When a massage chair's leg rest is raised, the sitter's lower legs, 16 kg together, rest partly on the rear walls of two foot wells, and each wall needs a cushion behind the heel. Measured in the well, that wall is 155 mm wide and reaches 123 mm above the sole cushion, but only its top 38 mm are foam: the 85 mm below are open to the hollow foot box. Air cushions for the foot's sides begin 20 mm in front of it. Bare or stockinged heels press and rub on it with up to 80 N, it should suit the left and the right well alike, and the yearly need is 4,000.

Soft contact at 80 N asks for foam under a wipeable cover, moulded in one piece and parted at its seam.

The pad is 144 mm wide and 121 mm high. That covers nearly the whole rear of the well, so a heel finds it wherever the foot lies, and leaves about 5 mm at each side for the piped seam to settle. The corners have a radius of 14 mm.

It is 18 mm thick, which keeps it behind the air cushions when they fill. Both faces swell from the seam and round over gently toward their edges, so that no ridge presses on the Achilles tendon.

Foam lies behind only the pad's top 36 mm. With nothing behind them, the 85 mm below, where the heel presses, would bend back into the hollow under 80 N and pull at the glue above. The foot frame's designer is therefore asked for a 3 mm steel plate in each well, 140 mm wide, which closes that opening flush with the foam; it must be in place before pads are fitted. The foot box's steel cross tube lies just below, but about 10 mm further back, so the plate's lower edge is bent back to the tube's front face and welded there. A notch in that edge, 10 mm wide and reaching 30 mm above the weld, lets the leads through. A heel at the plate's top edge, 110 mm above the weld, bends it with 80 × 110 = 8,800 N mm; over the 195 mm³ that the notch leaves, that is 45 MPa, far below the 235 MPa at which mild steel yields. As the foot box is drawn, without that plate, the pad has no backing where the heel presses. With it, the pad is glued to foam and plate alike, and is backed over its full height.

Since the two faces are the same, one pad turned round serves the other foot. One mould makes all of them.

The part in CadQuery (millimetres):

```python
"""Heel pad, drawn lying flat.

x runs across from the chair's middle, y up from the floor (the sole cushion's top is at 127), and z through the thickness, with the seam at 0.
"""

import cadquery as cq

PIPING, SEAM_WIDE = 2, 3  # a pad's piped seam: half its height, and how far it stands out

U0, V0, U1, V1, CORNER = 56, 127, 200, 248, 14
HEEL_THICK = 18
EDGE = 8


def outline(z=0, inset=0):
    """The closed wire through rounded corners at height z, drawn in by inset."""
    u0, v0, u1, v1 = U0 + inset, V0 + inset, U1 - inset, V1 - inset
    r = max(CORNER - inset, CORNER / 4)
    return (
        cq.Workplane("XY", origin=(0, 0, z))
        .moveTo(u0, v0 + r)
        .radiusArc((u0 + r, v0), -r)
        .lineTo(u1 - r, v0)
        .radiusArc((u1, v0 + r), -r)
        .lineTo(u1, v1 - r)
        .radiusArc((u1 - r, v1), -r)
        .lineTo(u0 + r, v1)
        .radiusArc((u0, v1 - r), -r)
        .close()
    )


def dome(high, edge):
    """One face of a pad. It rises from the seam and rounds over within edge in a full swell."""
    levels = ((0, 0), (0.4, 0.12), (0.75, 0.38), (0.94, 0.7), (1, 1))
    wires = [outline(PIPING + high * rise, SEAM_WIDE + edge * drawn_in).val() for rise, drawn_in in levels]
    return cq.Workplane(obj=cq.Solid.makeLoft(wires))


def make_heel_pad():
    """A padded cover with a piped seam round z = 0."""
    face = dome((HEEL_THICK - 2 * PIPING) / 2, EDGE)
    return outline(-PIPING).extrude(2 * PIPING).union(face).union(face.mirror("XY"))


result = make_heel_pad()
```
